A motor driver board inside a closed robot joint has to shed heat into an aluminium seat 19 mm away and parallel to it. A round brake, 56 mm across and centred on the joint's axis, stands between them. Two M2.5 threads, 3.7 mm deep, are ready in the seat, 14 mm apart on a line whose middle lies 33.5 mm from the axis and which runs across the radius. Everything must stay within 79.5 mm across the joint. A soft, insulating pad, 1.2 mm thick and of 5 W/m K, goes against the board. There is no air flow, and 2,000 pieces are needed a year.

Heat needs a short, solid path past the brake, so this is a plain block of 6061, sawn from flat bar, milled to height and drilled. It is 18 mm high. With the 1.2 mm pad that makes 19.2 mm in a 19 mm gap, so the pad is squeezed by 0.2 mm and touches both faces. A saw cut can stray by as much as that, which is why the height is milled, to 18 mm, +0.1 and −0.

The block is 8 mm deep along the radius and 22 mm wide. It clears the brake by 1.5 mm, and its outer corners lie 39.1 mm from the axis, inside the limit.

Two 2.9 mm holes are counterbored to 5 mm, down to a 7 mm floor. M2.5 × 10 screws then reach 3 mm into the seat, and their heads stay far from the board. The metal adds about 0.7 K for each watt and the pad about 1.5 K, so a better alloy would gain little.

The model, in CadQuery:

```python
"""Heat bridge. Leads the driver board's heat past the brake into the seat.

The origin lies on the seat, midway between its two threads; x runs outward along the radius, with the joint's axis at x = -33.5, and z toward the board.
"""

import cadquery as cq

CLEAR = {2.5: 2.9, 3: 3.4, 4: 4.5, 5: 5.5, 6: 6.6}
CAP_HEAD = {2.5: 4.5, 3: 5.5, 4: 7}  # ISO 4762
BRIDGE_SIZE = (8, 22, 18)
BRIDGE_SCREWS = [(0, -7), (0, 7)]
BRIDGE_FLOOR = 7

result = (
    cq.Workplane("XY")
    .box(*BRIDGE_SIZE, centered=(True, True, False))
    .faces(">Z")
    .workplane(origin=(0, 0, BRIDGE_SIZE[2]))
    .pushPoints(BRIDGE_SCREWS)
    .cboreHole(CLEAR[2.5], CAP_HEAD[2.5] + 0.5, BRIDGE_SIZE[2] - BRIDGE_FLOOR)
)
```
